Under the base of a wood stove, a port 160 mm wide and 28 mm front to back lets in the main air, and this part opens and shuts it by hand from the front. From the middle of the port's rear edge, an 8 mm shoulder screw stands on the centre line 72 mm forward, and two more stand 39 mm forward and 92 mm to each side. Those two carry springs that press the part on a flat milled seat with 7 N each. The travel is 35 mm. There is room for 104 mm to each side and 9 mm behind the port's edge, and a shelf overhead ends about 147 mm forward, and the part should stand out no more than 5 mm past it. Below, the ash drawer slides out forward, with its top 22 mm under the seat. A gloved hand works it, with no more than 20 N, in heat and ash dust. Yearly need: 2,000.

A flat plate on a flat seat seals without a gasket, so I use 2 mm stainless 304 sheet, laser cut and folded once. It needs no paint that would rub off.

The plate is 204 mm wide. Shut, it laps the port by 7 mm behind and 22 mm in front. Three slots 8.6 mm wide and 43 mm long run on the 8 mm shoulders: 43 less 8 gives the 35 mm travel, so the slot ends are the stops. Between the side slots and the port 7.7 mm of metal remains, and 5 mm at the middle slot, which keeps the leak small.

A 40 mm stem runs forward to a tab folded 16 mm down, which a glove can pull or push. It ends 6 mm above the ash drawer. Fully open, the tab is 148 mm forward, about level with the shelf's edge. Two springs and two rubbing faces at 0.45 friction give 2 × 14 × 0.45 = 13 N, which also holds the setting.

The part in OpenSCAD (millimetres):

```openscad
/*
Main air slide, drawn shut.

x = 0 is the middle of the port and y = 0 the middle of the stove, with forward as -Y,
so the port's rear edge lies at y = -158. z = 0 is the seat, and the part lies below it.
*/

$fn = 96;

SIDES = [-1, 1];
MAIN = [-141, 160, 28];
STROKE = 35;
SLIDE_T = 2;
SLIDE_Y = [-208, -151];
STEM_W = 40;
TAB_Y = -270;  // open, the tabs stand at the shelf's nose; shut, their edges just show under it
TAB_H = 16;
GUIDE_D = 8;
GUIDE_PLAY = 0.6;
GUIDE_OFF = 12;
GUIDE_Y = [-230, -197];

width = MAIN[1];
t = SLIDE_T;
back = TAB_Y - t / 2;  // outer face of the tab
corner_r = 2;
eps = 0.01;

// The screws of an air slide, x from the middle of its port and y from the middle of the stove: one guides its stem, two carry its springs.
function guides(width) = concat(
    [[0, GUIDE_Y[0]]],
    [for (i = SIDES) [i * (width / 2 + GUIDE_OFF), GUIDE_Y[1]]]
);

// Quarter bend about the fold's axis, from angle a0 to a1
function bend(r, a0, a1, n = 24) = [
    for (i = [0 : n])
        let (a = a0 + (a1 - a0) * i / n)
        [back + 2 * t + r * cos(a), -2 * t + r * sin(a)]
];

module slot(length, d) {
    hull()
        for (i = SIDES)
            translate([0, i * (length - d) / 2])
                circle(d = d);
}

// An air slide seen from below; the ends of its slots are its stops.
module slide_plan(width, tip) {
    x = width / 2 + GUIDE_OFF + 10;
    half = [
        [STEM_W / 2, tip],
        [STEM_W / 2, SLIDE_Y[0]],
        [x, SLIDE_Y[0]],
        [x, SLIDE_Y[1]]
    ];
    difference() {
        offset(r = corner_r) offset(delta = -corner_r)
            offset(r = -corner_r) offset(delta = corner_r)
                polygon(concat(half, [for (i = [3 : -1 : 0]) [-half[i][0], half[i][1]]]));
        for (p = guides(width))
            translate([p[0], p[1] + STROKE / 2])
                slot(STROKE + GUIDE_D, GUIDE_D + GUIDE_PLAY);
    }
}

// The section of the folded sheet, bent with an inner radius of t
module section() {
    polygon(concat(
        [[SLIDE_Y[1] + eps, 0]],
        bend(2 * t, 90, 180),
        [[back, -TAB_H], [back + t, -TAB_H]],
        bend(t, 180, 90),
        [[SLIDE_Y[1] + eps, -t]]
    ));
}

// Rounds off the lower corner of the tab at +x
module tab_corner() {
    translate([STEM_W / 2 - corner_r, back + t + eps, -TAB_H + corner_r])
        rotate([90, 0, 0])
            linear_extrude(t + 2 * eps)
                difference() {
                    translate([0, -corner_r - eps])
                        square(corner_r + eps);
                    circle(r = corner_r);
                }
}

difference() {
    intersection() {
        translate([0, 0, -TAB_H - eps])
            linear_extrude(TAB_H + 2 * eps)
                slide_plan(width, TAB_Y - 5);
        rotate([90, 0, 90])
            linear_extrude(2 * (width + 30), center = true)
                section();
    }
    for (i = [0, 1])
        mirror([i, 0, 0])
            tab_corner();
}
```
